A rubber tip at the end of a trombone slide protects the instrument when it rests on the floor, and wears out. This piece holds the tip without glue, so that a player can pull off the old one and push on the new. It stands on the crest of a 0.5 mm brass strip, curved to 7.7 mm radius one way and 49.7 mm the other. The rubber is 9.5 mm in diameter and 7 mm tall from that crest, and should keep at least 2 mm over the holder's end. The floor pushes with up to 40 N along the axis. Yearly quantity: 4,000.

Rubber can stretch over a head and close behind it, so the holder is a small barbed pin.

The neck is 3.4 mm in diameter and 2 mm long. A 45° shoulder then leads to a 4.2 mm head, so the rubber has 0.4 mm a side to grip behind, yet can still be pulled off. The top edge is rounded at 1.2 mm to start the new tip. At 4.5 mm overall, the pin leaves 2.5 mm of rubber above it.

If the pin took all the floor load, its neck would see 40 / 9.1 = 4.4 MPa. The flat foot is silver-brazed on; the strip falls away by 0.19 mm at its edge, and the braze fills that gap.

It is turned complete from C360 bar.

CAD program (FreeCAD, mm):

```python
"""Peg."""

import math

import FreeCAD as App
import Part
from FreeCAD import Vector

PEG_NECK_D, PEG_HEAD_D, PEG_NECK_L, PEG_L = 3.4, 4.2, 2, 4.5


def half_section(*corners):
    """The face of a turned piece, from corners (diameter, z) or (diameter, z, fillet radius)."""
    points = [Vector(d / 2, 0, z) for d, z, *_ in corners]
    edges = []
    last = points[0]
    for i in range(1, len(points)):
        point = points[i]
        start = end = point
        radius = corners[i][2:]
        if radius:
            r = radius[0]
            back = (points[i - 1] - point).normalize()
            ahead = (points[(i + 1) % len(points)] - point).normalize()
            half_angle = back.getAngle(ahead) / 2
            length = r / math.tan(half_angle)
            start = point + back * length
            end = point + ahead * length
            middle = point + (back + ahead).normalize() * (r / math.sin(half_angle) - r)
            edges.append(Part.LineSegment(last, start).toShape())
            edges.append(Part.Arc(start, middle, end).toShape())
        else:
            edges.append(Part.LineSegment(last, point).toShape())
        last = end
    edges.append(Part.LineSegment(last, points[0]).toShape())
    return Part.Face(Part.Wire(edges))


barb = (PEG_HEAD_D - PEG_NECK_D) / 2
peg = half_section(
    (0, 0), (PEG_NECK_D, 0), (PEG_NECK_D, PEG_NECK_L, 0.5), (PEG_HEAD_D, PEG_NECK_L + barb, 0.5), (PEG_HEAD_D, PEG_L, 1.2), (0, PEG_L)
).revolve(Vector(0, 0, 0), Vector(0, 0, 1), 360)

result = peg
Part.show(result)
```
